The finger piece that opens a server cover's latch. It rides on a sliding plate and is pushed along -x by 6.8 mm against about 11 N. When the cover is locked, someone may force it with 100 N.

All in mm, from the middle of the cover's front, x toward the latch end, y up, z toward the server:
- Sliding plate: front face at z 16.1, 3 thick, with 3.4 holes at (176, ±22) for 2.9 x 9.5 thread-forming screws from behind.
- Hand opening in the cover's front: x 183.5 to 211. The finger works in it.
- Frame: floor at z 3, and a passage for the paddle |y| up to 37.
- Lock nut: reaches x 157 near y 0, and must stay clear at full travel.
- UL 94 V-0, indoor use, 20,000 a year, tooling without side cores.

At rest the paddle runs from x = 169 to 190. So 6.5 mm shows in the opening, and 21 mm is left beside it for a finger. At full travel its edge is about level with the opening's, and its inner end stops about 5 mm short of the lock nut.

It is moulded in PC-ABS V-0 as a shell with 2 mm walls, open toward the plate. The mould then parts at the open back and needs no side core. The front lies at z = 3.4, 0.4 mm clear of the frame's floor.

A height of 72 mm gives room for several fingers and leaves 1 mm a side in the passage. The corners are bevelled and rounded, and the front edge has a 1 mm radius.

Two 6.4 mm bosses stand on the front wall, with 2.4 mm pilots and a lead-in. Each screw bites 6.5 mm, and the pilots end at the wall, so the face stays closed.

The part in CadQuery (millimetres):

```python
"""Paddle."""

from math import radians, tan
import cadquery as cq

DRAFT = 1
SHEET = 1
WALL = 2
FLOOR = SHEET + WALL
BED = 16  # depth at which the frame carries the sliding plate
BOSS_D = 6.4
PILOT_D = 2.4
ROOT_R = 0.6
SLIDER_Z = BED + 0.1
PADDLE_IN, PADDLE_OUT, PADDLE_H, PADDLE_BEVEL = 169, 190, 72, 3
PADDLE_Z = FLOOR + 0.4
PADDLE_SCREWS = [(176, 22), (176, -22)]
SCREW_D = 2.9
SLOPE = tan(radians(DRAFT))


def drafted(plan, zs, taper=DRAFT):
    """A plan extruded between two depths, narrowing toward the server by taper."""
    return (
        cq.Workplane("XY", origin=((PADDLE_IN + PADDLE_OUT) / 2, 0, zs[0]))
        .placeSketch(plan)
        .extrude(zs[1] - zs[0], taper=taper)
    )


def pilot(depth):
    """A cored hole for a thread-forming screw, its mouth on z = 0."""
    lead = (SCREW_D - PILOT_D) / 2
    core = cq.Solid.makeCone(PILOT_D / 2 - depth * SLOPE / 2, PILOT_D / 2, depth, cq.Vector(0, 0, -depth))
    mouth = cq.Solid.makeCone(PILOT_D / 2 - lead, SCREW_D / 2, 2 * lead, cq.Vector(0, 0, -2 * lead))
    return cq.Workplane(obj=core).union(cq.Workplane(obj=mouth))


def paddle_plan(inset):
    return (
        cq.Sketch()
        .rect(PADDLE_OUT - PADDLE_IN - 2 * inset, PADDLE_H - 2 * inset)
        .vertices()
        .chamfer(PADDLE_BEVEL - inset / 2)
        .reset()
        .vertices()
        .fillet(3 - inset)
        .reset()
    )


def paddle_outside():
    body = drafted(paddle_plan(0), (PADDLE_Z, SLIDER_Z), -DRAFT)
    return body.faces("<Z").edges().fillet(1)


floor = PADDLE_Z + WALL
bosses = (
    cq.Workplane("XY", origin=(0, 0, floor))
    .pushPoints(PADDLE_SCREWS)
    .circle(BOSS_D / 2)
    .extrude(SLIDER_Z - floor, taper=DRAFT)
)
paddle = (
    paddle_outside()
    .cut(drafted(paddle_plan(WALL), (floor, SLIDER_Z), -DRAFT))
    .union(bosses)
    .edges()
    .filter(lambda e: abs(e.Center().z - floor) < 0.01)
    .fillet(ROOT_R)
)
for x, y in PADDLE_SCREWS:
    paddle = paddle.cut(pilot(SLIDER_Z - floor).translate((x, y, SLIDER_Z)))

result = paddle
```
